- Seals the grease in a bevel gear case, at the joint between case and round lid. There are four such cases in a walking exoskeleton.
- Case rim: flat ring from 88 to 103 mm diameter, with six M3 threads on a 95 mm circle.
- The lid has a spigot of 87.96 mm that enters the case, and clamps with the six screws.
- Lid and case each hold one of the output shaft's two bearings, so the gap between them also sets the shaft's end play. 0.05 mm is wanted.
- With the parts' tolerances, the gap that gives this lies between 0.4 and 0.7 mm.
- Indoor use, grease, no pressure. 400 a year.

Two jobs meet in one thin ring: it seals, and it is the shim that sets the bearings. Rubber would creep under the screws and let the end play drift. Card keeps its thickness well enough, holds grease and comes in fine steps.

The nominal thickness is 0.5 mm. At assembly the fitter picks card from 0.4 to 0.7 mm for the end play he measures. Laser cutting makes every thickness from the same outline without a die.

The outside is 103 mm, flush with the case. The bore is 88.4 mm, which clears the lid's spigot by 0.2 mm all round, so the card can't be pinched under it.

Six 3.4 mm holes clear the screws. They leave 1.6 mm of card inside them and 2.3 mm outside, so the ring stays closed round each one.

CAD program (build123d, mm):

```python
"""Lid gasket. Also the shim of the output bearings: it is picked from card of 0.4 to 0.7 for 0.05 of end play."""

import math
from build123d import *

CLEARANCE = {2: 2.4, 3: 3.4, 4: 4.5, 5: 5.5, 6: 6.6}
CASE_R = 51.5
WHEEL_ROOM_R = 44
GASKET_T = 0.5
LID_SCREW_R = 47.5
UP = (0, 0, 1)
FROM_BASE = (Align.CENTER, Align.CENTER, Align.MIN)
CUT = Mode.SUBTRACT


def polar(radius, angle):
    return radius * math.cos(math.radians(angle)), radius * math.sin(math.radians(angle))


def circle_of(radius, count, first=0):
    return [polar(radius, first + 360 * k / count) for k in range(count)]


def outline(corners, inset=0):
    """A face through corners (u, v) or (u, v, radius). inset shrinks a convex outline whose corners are all round."""
    points, arcs = [Vector(c[0], c[1]) for c in corners], []
    for k, corner in enumerate(corners):
        at, radius = points[k], corner[2] if len(corner) > 2 else 0
        back, on = (points[k - 1] - at).normalized(), (points[(k + 1) % len(points)] - at).normalized()
        if not radius:
            arcs.append([at])
            continue
        half, middle = math.acos(back.dot(on)) / 2, (back + on).normalized()
        centre, reach = at + middle * (radius / math.sin(half)), radius / math.tan(half)
        arcs.append([centre + (p - centre) * (1 - inset / radius) for p in (at + back * reach, centre - middle * radius, at + on * reach)])
    edges = []
    for arc, following in zip(arcs, arcs[1:] + arcs[:1]):
        edges += [Edge.make_three_point_arc(*arc)] if len(arc) > 1 else []
        edges.append(Edge.make_line(arc[-1], following[0]))
    face = Face(Wire(edges))
    return face if face.normal_at().Z > 0 else -face


def rods(points, way, d, length, mode=Mode.ADD):
    with Locations(*[Plane(p, z_dir=way).location for p in points]):
        Cylinder(d / 2, length, align=FROM_BASE, mode=mode)


def drilled(points, way, d, depth, mouth=0):
    """Holes from points along way, with a 90 degree chamfer of that width at the mouth."""
    rods(points, way, d, depth, CUT)
    if mouth:
        with Locations(*[Plane(p, z_dir=way).location for p in points]):
            Cone(d / 2 + mouth, d / 2, mouth, align=FROM_BASE, mode=CUT)


def at_z(points, z):
    return [(x, y, z) for x, y in points]


def spun(profile, mode=Mode.ADD):
    """Revolves a profile of (radius, z) about Z."""
    return revolve(outline(profile).moved(Plane.XZ.location), Axis.Z, mode=mode)


def ring(bore, outside, length):
    with BuildPart() as part:
        spun([(bore / 2, 0), (outside / 2, 0), (outside / 2, length), (bore / 2, length)])
    return part.part


LID_SCREWS = circle_of(LID_SCREW_R, 6, 30)

with BuildPart() as gasket:
    add(ring(2 * WHEEL_ROOM_R + 0.4, 2 * CASE_R, GASKET_T))
    drilled(at_z(LID_SCREWS, 0), UP, CLEARANCE[3], GASKET_T)

result = gasket.part
```
